This cover closes the gear space of a model-aircraft servo, holds the output shaft's upper bearing and bolts the servo to the airframe; 20,000 are needed a year, for use in dust and splashes. Measured from the centre of its joint with a 20 x 40.5 mm case band, it takes a 6 x 12 x 3 mm bearing at y 10, z 11 to 14, with a 6 x 0.6 mm shaft seal above, two 5 x 1.6 mm pin bushes at y -0.5 and -9.5 from z 10.8, 2 mm thread-forming screws at x ±6.65, y ±17.8 reaching z 7, and 4.5 mm mounting grommets on 9.8 x 49 mm with the mounting face at z 6. The gear space holds wheels of 16.6 mm at y 10, z 4.2 to 8.2, of 15.4 and 14.3 mm at y -0.5, z 1.2 to 2.2 and 8.6 to 10.6, and of 15.1 mm at y -9.5, z 2.6 to 3.9; the pin at y -0.5 ends at z 12.6. A 0.7 mm cord seals the joint, the horn's 9 mm hub turns down to z 15.6, and the roof carries a 16 x 10.8 x 0.2 mm label at y -8.1. A gear deck at z 1 offers a 17.2 mm ring round the output axis, up to z 3.9, for centring, and against turning a 9.3 mm wide fork with a 0.98 mm slot at x 0, y -17.4 to -18.4, up to z 3; the bearing pushes sideways with 390 N at stall and 130 N lastingly, and the body below the mounting face must pass a 41 x 20.5 mm cut-out.

The bearing load and the many seats in one piece point to a stiff moulding, so I use glass-filled nylon, PA6-GF30. The mould parts at the ears' underside, and the walls draft 0.6 degrees both ways from there. At its widest the body is 40.6 x 20.1 mm, which passes the cut-out.

The bearing sits at the foot of a 14 mm tower, in a seat 0.06 mm tight, with at least 1.0 mm of wall. Stall puts 390 / (12 x 3) = 11 MPa on that seat. The seal's seat lies directly above, 7 mm across, so one core forms both in line.

Four corner bosses run down to the deck and clamp it. Each screw grips 6 mm of plastic, three times its diameter. Two of the bosses and two ribs close on the deck's ring, with 0.02 mm of grip at its foot and, through the draft, 0.07 mm near its top, which centres the bearing over the gears. A third rib enters the deck's fork and the other two bosses close on its outer sides, which keeps the cover from turning. The ears are 2.2 mm thick, with a 0.6 mm blend at the body and a 1 mm high rib that runs into it, and their slots are open outwards.

The model, in CadQuery:

```python
"""Top cover. Its origin is the middle of the servo's underside, 22 mm below the joint with the case band."""

import math
import cadquery as cq

WIDTH, LENGTH, CORNER_R, WALL = 20, 40.5, 1.5, 1.2
SEAM = 22
DRAFT = 0.6
LEAD_IN = 0.3
EDGE = 0.1
GROOVE_W = 0.7
RIM_W = 0.6
ROOM_W, ROOM_L, ROOM_R = WIDTH - 2 * (RIM_W + GROOVE_W), LENGTH - 2 * (RIM_W + GROOVE_W), 0.8  # where the pieces enter each other
GRIP = 0.02
OUTPUT_Y = 10
SCREW_X = 6.65
SCREW_Y = 17.8
SCREW_BOSS_R = 2
CORNERS = [(sx * SCREW_X, sy * SCREW_Y) for sx in (-1, 1) for sy in (-1, 1)]
CASE_PILOT = 1.6
MOTOR_MESH = (0.3, 10, 50, 0.08)
OUTPUT_MESH = (0.5, 10, 32, 0.02)
MIDDLE_Y = OUTPUT_Y - OUTPUT_MESH[0] * (OUTPUT_MESH[1] + OUTPUT_MESH[2]) / 2
MOTOR_Y = MIDDLE_Y - MOTOR_MESH[0] * (MOTOR_MESH[1] + MOTOR_MESH[2]) / 2
TOP_BUSH_D = 5
BUSH_L = 1.6
BUSH_PRESS = 0.06
DECK_TOP = 23
WHEEL_WAY = 7.85
PILOT_R = 8.6
PILOT_RIB_Y = 5
RIB_T = 1
KEY_Y = -17.4
TOP_BUSH_Z = 32.8
UPPER_BEARING = (6, 12, 3)
BEARING_Z = 33
BEARING_PRESS = 0.06
RING_T = 0.4
RELIEF = 0.2
SHOULDER_Z, NOSE_Z, TAIL_Z, TAIL_Y, SHOULDER_R = 35, 32.2, 32.6, 17.4, 1
ROOF_Z, ROOF_W, ROOF_R = 35.5, 17.2, 0.7
PLATEAU_FRONT, PLATEAU_BACK, PLATEAU_FOOT = -14.3, -1.9, -15.8
FIELD_FRONT, FIELD_BACK, NOTCH_R, BOSS_D, BOSS_TOP = 0, 17.4, 2.9, 3.6, 35.8
TOWER_D, TOWER_TOP = 14, 38
LABEL_W, LABEL_L, LABEL_T, LABEL_R, LABEL_Y = 16, 10.8, 0.2, 0.4, -8.1
EAR_Z, EAR_T, EAR_W, EAR_SPAN, EAR_R, EAR_ROOT_R = 28, 2.2, 18.2, 55, 0.8, 0.6
SLOT_D, SLOT_GAP, SLOT_PITCH_X, SLOT_PITCH_Y = 4.5, 3.5, 9.8, 49  # standard servo mounting pattern, for rubber grommets
RIB_W, RIB_H, RIB_L, RIB_END_R, RIB_FOOT_R = 2, 1, 5, 0.9, 0.3
HUB_RECESS_D, HUB_RECESS_Z, SEAL_SEAT_D, SEAL_SEAT_H, SHAFT_HOLE = 9.6, 37.3, 7, 0.8, 6.3
VAULT_Z, CEILING_Z, VAULT_W, VAULT_FRONT, TOP_BOSS_D, PILOT_TOP, PIN_ROOM_D, PIN_ROOM_H = 30.6, 34.1, 15.2, -13.4, 8, 30.3, 2.2, 0.4
SEAM_BREAK = 0.15
HORN_TOP = 43.1


def level(z):
    return cq.Workplane("XY", origin=(0, 0, z))


def rounded(width, length, radius, at=(0, 0, 0)):
    """A rectangle with rounded corners, centred on that point."""
    return cq.Sketch().rect(width, length).vertices().fillet(radius).moved(cq.Location(at))


def corner_blocks(radius):
    """The four corners of the case, each as far inward as that radius round its screw."""
    side = 2 * (radius + WALL)
    return [rounded(side, side, radius, (x + math.copysign(WALL, x), y + math.copysign(WALL, y), 0)) for x, y in CORNERS]


def above_shoulder(drop):
    """In side view, all that lies above the top cover's shoulder line lowered by drop."""
    end = LENGTH / 2 + 0.5
    tail = (TAIL_Y - drop / 2, SHOULDER_Z - drop)
    return (
        cq.Workplane("YZ", origin=(-WIDTH, 0, 0))
        .moveTo(*tail)
        .lineTo(FIELD_FRONT, SHOULDER_Z - drop)
        .tangentArcPoint((-end, NOSE_Z - drop), relative=False)
        .lineTo(-end, HORN_TOP)
        .lineTo(end, HORN_TOP)
        .lineTo(end, TAIL_Z - 1.3 * drop)
        .close()
        .extrude(2 * WIDTH)
        .edges(cq.selectors.NearestToPointSelector((0, *tail)))
        .fillet(CORNER_R)
    )


def cover_pillars():
    """The top cover's screw bosses and ribs, which hold the deck down and close on its pilot ring and its fork."""
    height = SHOULDER_Z - DECK_TOP
    spread = 2 * height * math.tan(math.radians(DRAFT))
    blocks = level(DECK_TOP).placeSketch(*corner_blocks(SCREW_BOSS_R)).extrude(height, taper=-DRAFT)
    ribs = (
        level(DECK_TOP)
        .pushPoints([(side * WIDTH / 2, PILOT_RIB_Y) for side in (-1, 1)])
        .rect(WIDTH / 2, RIB_T)
        .extrude(height, taper=-DRAFT)
    )
    key = (
        level(DECK_TOP)
        .center(0, (KEY_Y - LENGTH / 2) / 2)
        .rect(RIB_T, LENGTH / 2 + KEY_Y)
        .workplane(offset=height)
        .rect(RIB_T + spread, LENGTH / 2 + KEY_Y + spread)
        .loft(ruled=True)
    )
    pilot = level(DECK_TOP).center(0, OUTPUT_Y).circle(PILOT_R - GRIP / 2).extrude(height, taper=DRAFT)
    wheel = level(DECK_TOP).center(0, MIDDLE_Y).circle(WHEEL_WAY + RELIEF).extrude(height, taper=DRAFT)
    return blocks.union(ribs).union(key).cut(pilot).cut(wheel)


def gear_room():
    """The hollow of the top cover."""
    _, outside, width = UPPER_BEARING
    bush_seat = (TOP_BUSH_D - BUSH_PRESS) / 2
    vault = (
        level(VAULT_Z)
        .placeSketch(rounded(VAULT_W, TAIL_Y - WALL - VAULT_FRONT, ROOM_R, (0, (VAULT_FRONT + TAIL_Y - WALL) / 2, 0)))
        .extrude(CEILING_Z - VAULT_Z, taper=DRAFT)
    )
    room = (
        level(SEAM)
        .placeSketch(rounded(ROOM_W, ROOM_L, ROOM_R))
        .extrude(SHOULDER_Z - SEAM, taper=DRAFT)
        .cut(above_shoulder(WALL))
        .union(vault)
        .cut(cover_pillars())
    )
    # bosses for the bearing and the pin bushes; the middle pin ends in the boss on the roof
    room = room.cut(level(BEARING_Z).center(0, OUTPUT_Y).circle(outside / 2 + WALL).extrude(width))
    for y in (MIDDLE_Y, MOTOR_Y):
        boss = level(TOP_BUSH_Z + EDGE).center(0, y).circle(TOP_BOSS_D / 2).extrude(BUSH_L)
        bush = (
            cq.Workplane("XZ", origin=(0, y, TOP_BUSH_Z + EDGE))
            .polyline([(0, 0), (bush_seat + EDGE, 0), (bush_seat, LEAD_IN / 2), (bush_seat, BUSH_L - EDGE), (0, BUSH_L - EDGE)])
            .close()
            .revolve(360, (0, 0, 0), (0, 1, 0))
        )
        room = room.cut(boss).union(bush)
    room = room.union(level(TOP_BUSH_Z + BUSH_L).center(0, MIDDLE_Y).circle(PIN_ROOM_D / 2).extrude(PIN_ROOM_H))
    # bearing seat with its lead-in, relief over the inner ring, seat of the shaft seal
    seat, top = (outside - BEARING_PRESS) / 2, BEARING_Z + width
    bearing = (
        cq.Workplane("XZ", origin=(0, OUTPUT_Y, 0))
        .polyline([(0, BEARING_Z), (seat + RELIEF, BEARING_Z), (seat, BEARING_Z + LEAD_IN), (seat, top), (seat - 2 * RING_T, top),
                   (seat - 2 * RING_T, top + RELIEF), (SEAL_SEAT_D / 2, top + RELIEF), (SEAL_SEAT_D / 2, top + SEAL_SEAT_H), (0, top + SEAL_SEAT_H)])
        .close()
        .revolve(360, (0, 0, 0), (0, 1, 0))
    )
    return room.union(bearing)


def plateau():
    """The raised field of the top cover that carries the label."""
    foot = rounded(ROOF_W + 2 * RELIEF, PLATEAU_BACK + RELIEF - PLATEAU_FOOT, ROOF_R,
                   (0, (PLATEAU_FOOT + PLATEAU_BACK + RELIEF) / 2, NOSE_Z))
    roof = rounded(ROOF_W, PLATEAU_BACK - PLATEAU_FRONT, ROOF_R, (0, (PLATEAU_FRONT + PLATEAU_BACK) / 2, ROOF_Z))
    return cq.Workplane("XY").placeSketch(foot, roof).loft().faces(">Z").edges().fillet(0.3)


def tower_field():
    """The raised field at the output end, and the bearing tower on it."""
    notch = level(ROOF_Z).center(0, MIDDLE_Y).circle(NOTCH_R).extrude(-WALL)
    tower = level(ROOF_Z).center(0, OUTPUT_Y).circle(TOWER_D / 2).extrude(TOWER_TOP - ROOF_Z, taper=DRAFT)
    return (
        level(ROOF_Z)
        .center(0, (FIELD_FRONT + FIELD_BACK) / 2)
        .rect(ROOF_W, FIELD_BACK - FIELD_FRONT)
        .extrude(-WALL)
        .cut(notch)
        .edges("|Z")
        .fillet(ROOF_R)
        .faces(">Z")
        .edges()
        .fillet(0.2)
        .union(tower)
        .faces(">Z")
        .edges()
        .fillet(0.4)
    )


def ear_ribs():
    """The rib on both ears, blended into them."""
    foot_z = EAR_Z + EAR_T
    rib = level(foot_z).placeSketch(rounded(RIB_W, LENGTH + 2 * RIB_L, RIB_END_R)).extrude(RIB_H, taper=5)
    return (
        level(EAR_Z)
        .rect(2 * RIB_W, EAR_SPAN - 2 * EAR_R)
        .extrude(EAR_T)
        .union(rib)
        .edges(cq.selectors.BoxSelector((-RIB_W / 2 - 0.1, -LENGTH / 2 - RIB_L - 0.1, foot_z - 0.1),
                                        (RIB_W / 2 + 0.1, LENGTH / 2 + RIB_L + 0.1, foot_z + 0.1)))
        .fillet(RIB_FOOT_R)
    )


# the body is drafted both ways from the parting, under the ears; its lower edge is broken, which marks the seam
sections = []
for z, less in ((SEAM, SEAM_BREAK), (SEAM + SEAM_BREAK, 0), (EAR_Z, 0), (TOWER_TOP, 0)):
    swell = (EAR_Z - SEAM - abs(z - EAR_Z)) * math.tan(math.radians(DRAFT)) - less
    sections.append(rounded(WIDTH + 2 * swell, LENGTH + 2 * swell, CORNER_R - less, (0, 0, z)))
cover = cq.Workplane("XY").placeSketch(*sections).loft(ruled=True).cut(above_shoulder(0))
# the rim of the shoulder, without the lines that cross it
cover = (
    cover.edges()
    .filter(lambda e: e.Center().z > 32 and (abs(e.Center().x) > 1 or abs(e.Center().y) > 19))
    .fillet(SHOULDER_R)
)

# ears, with keyhole slots, a blend at the root and a rib
ears = (
    level(EAR_Z)
    .rect(EAR_W, EAR_SPAN)
    .extrude(EAR_T)
    .edges("|Z")
    .fillet(EAR_R)
    .cut(level(EAR_Z).rarray(SLOT_PITCH_X, SLOT_PITCH_Y, 2, 2).circle(SLOT_D / 2).extrude(EAR_T))
    .cut(level(EAR_Z).rarray(SLOT_PITCH_X, EAR_SPAN, 2, 2).rect(SLOT_GAP, EAR_SPAN - SLOT_PITCH_Y).extrude(EAR_T))
    .edges("|Z")
    .filter(lambda e: abs(e.Center().y) > EAR_SPAN / 2 - 0.01 and abs(e.Center().x) < EAR_W / 2 - 2 * EAR_R)
    .fillet(0.25)
)
root_y, root_z = LENGTH / 2 + EAR_ROOT_R, EAR_Z + EAR_T
bend = EAR_ROOT_R * math.sqrt(0.5)
ear_roots = (
    cq.Workplane("YZ", origin=(-EAR_W / 2, 0, 0))
    .moveTo(-root_y, root_z)
    .lineTo(root_y, root_z)
    .threePointArc((root_y - bend, root_z + EAR_ROOT_R - bend), (LENGTH / 2, root_z + EAR_ROOT_R))
    .lineTo(-LENGTH / 2, root_z + EAR_ROOT_R)
    .threePointArc((-root_y + bend, root_z + EAR_ROOT_R - bend), (-root_y, root_z))
    .close()
    .extrude(EAR_W)
)
cover = cover.union(ears).union(ear_ribs()).union(ear_roots)

# roof
label = (
    level(ROOF_Z - LABEL_T)
    .placeSketch(rounded(LABEL_W + 0.2, LABEL_L + 0.2, LABEL_R, (0, LABEL_Y, 0)))
    .extrude(LABEL_T)
)
pin_boss = (
    level(BOSS_TOP - WALL)
    .center(0, MIDDLE_Y)
    .circle(BOSS_D / 2)
    .extrude(WALL)
    .faces(">Z")
    .edges()
    .fillet(0.2)
)
cover = cover.union(plateau()).union(tower_field()).cut(label).union(pin_boss)

# inside
cover = (
    cover.cut(gear_room())
    .copyWorkplane(level(TOWER_TOP))
    .pushPoints([(0, OUTPUT_Y)])
    .cboreHole(SHAFT_HOLE, HUB_RECESS_D, TOWER_TOP - HUB_RECESS_Z, depth=TOWER_TOP - ROOF_Z)
)
pilots = level(DECK_TOP).pushPoints(CORNERS).circle(CASE_PILOT / 2 + 0.04).extrude(PILOT_TOP - DECK_TOP, taper=DRAFT)

result = cover.cut(pilots)
```
